- Turns the worm shaft of a rotary table by hand, for setting angles and for feeding arcs.
- Datum: a shoulder on the shaft, outwards positive.
- Shaft: 13.97 mm seat to 43 mm, then an M12 thread to 65 mm for a washer and nut that clamp the hub. Key 5 × 5 × 25, centred at 22 mm, standing 2 mm out of the seat.
- Behind the shoulder is a dial, whose thumb screw sweeps a 38 mm radius up to 4 mm from the datum. Fingers need to reach it.
- Handle: bought machine handle with an M8 shank 13 mm long.
- Indexing 100 kg of work takes an estimated 2.4 Nm at the shaft, with 50 N at most on the handle.
- Worst pull: 200 N on the handle.
- Coolant, chips and bare hands for decades. 40 a year are needed.

The handle sits on 69.5 mm radius, so 2.4 Nm takes about 35 N, under the 50 N allowed. This is still to be tested.

At 40 a year, a sand casting in grey iron gives rim, arms and hub in one piece. It parts in the middle of the rim and has 2° of draft. Black paint protects it.

The wheel is 160 mm across. Two arms in line, 38 mm wide and 12 mm thick, join the rim to a 40 mm hub. The handle's M8 hole is at the end of one arm, so its pull runs straight into the hub. The rim is 21 mm deep and lies at the outer end, starting 24 mm from the shoulder. That leaves room for fingers at the dial's screw.

The hub is 46 mm long, 3 mm more than the seat, so the nut clamps the hub and not the shaft's step. A pull of 200 N makes 13.9 Nm, which loads the key's side with 13,900 / 7 / (20 × 2) = 50 MPa.

The part in CadQuery (millimetres):

```python
"""Handwheel."""

import math
import cadquery as cq


def polar(r, angle, *z):
    return (r * math.cos(math.radians(angle)), r * math.sin(math.radians(angle)), *z)


def tan(angle):
    return math.tan(math.radians(angle))


HUB_L = 46
WHEEL_D, RIM, SPOKE_W, SPOKE_T, SPOKE_ANGLE = 160, 21, 38, 12, -112
RIM_Z = HUB_L - RIM / 2 - 1
HANDLE_AT = polar((WHEEL_D - RIM) / 2, SPOKE_ANGLE)  # takes a DIN 39 handle


def spin(points):
    return cq.Workplane("XZ").polyline(points).close().revolve(360, (0, 0, 0), (0, 1, 0))


HANDWHEEL_SEAT = 14
HANDWHEEL_KEYWAY, HANDWHEEL_HUB_D = (5, HANDWHEEL_SEAT / 2 + 2.3), 40
BORE_EDGE = 0.3


def handwheel_casting():
    """Parted in the middle of the rim, with 2 degrees of draft."""
    middle, hub = (WHEEL_D - RIM) / 2, HANDWHEEL_HUB_D / 2
    outline = [
        (middle + s * (RIM / 2 - abs(z) * tan(2)), RIM_Z + s * z)
        for s in (1, -1)
        for z in (-RIM / 2, 0, RIM / 2)
    ]
    section = cq.Sketch().polygon([*outline, outline[0]]).vertices("<Y or >Y").fillet(5)
    rim = cq.Workplane("XZ").placeSketch(section).revolve(360, (0, 0, 0), (0, 1, 0))

    spoke_plane = cq.Plane(
        origin=(0, 0, RIM_Z),
        xDir=polar(1, SPOKE_ANGLE + 90, 0),
        normal=polar(1, SPOKE_ANGLE, 0),
    )
    spokes = cq.Workplane(spoke_plane).slot2D(SPOKE_W, SPOKE_T).extrude(middle - 2, both=True)

    boss = spin([
        (0, 0),
        (hub - RIM_Z * tan(2), 0),
        (hub, RIM_Z),
        (hub - (HUB_L - RIM_Z) * tan(2), HUB_L),
        (0, HUB_L),
    ])

    def on_spoke(face):
        center = face.Center()
        return hub + 2 < math.hypot(center.x, center.y) < middle - RIM / 2 and face.geomType() != "CONE"

    return rim.union(spokes).union(boss).faces().filter(on_spoke).edges("not %LINE").fillet(3)


bore = spin([
    (0, 0),
    (HANDWHEEL_SEAT / 2 + BORE_EDGE, 0),
    (HANDWHEEL_SEAT / 2, BORE_EDGE),
    (HANDWHEEL_SEAT / 2, HUB_L - BORE_EDGE),
    (HANDWHEEL_SEAT / 2 + BORE_EDGE, HUB_L),
    (0, HUB_L),
])
keyway = cq.Workplane("XY").box(
    HANDWHEEL_KEYWAY[1], HANDWHEEL_KEYWAY[0], HUB_L, centered=(False, True, False)
)

result = (
    handwheel_casting()
    .cut(bore)
    .cut(keyway)
    .copyWorkplane(cq.Workplane("XY", origin=(0, 0, RIM_Z + RIM / 2)))
    .pushPoints([HANDLE_AT])
    .cboreHole(8, 15, 1.5, RIM + 3)
)
```
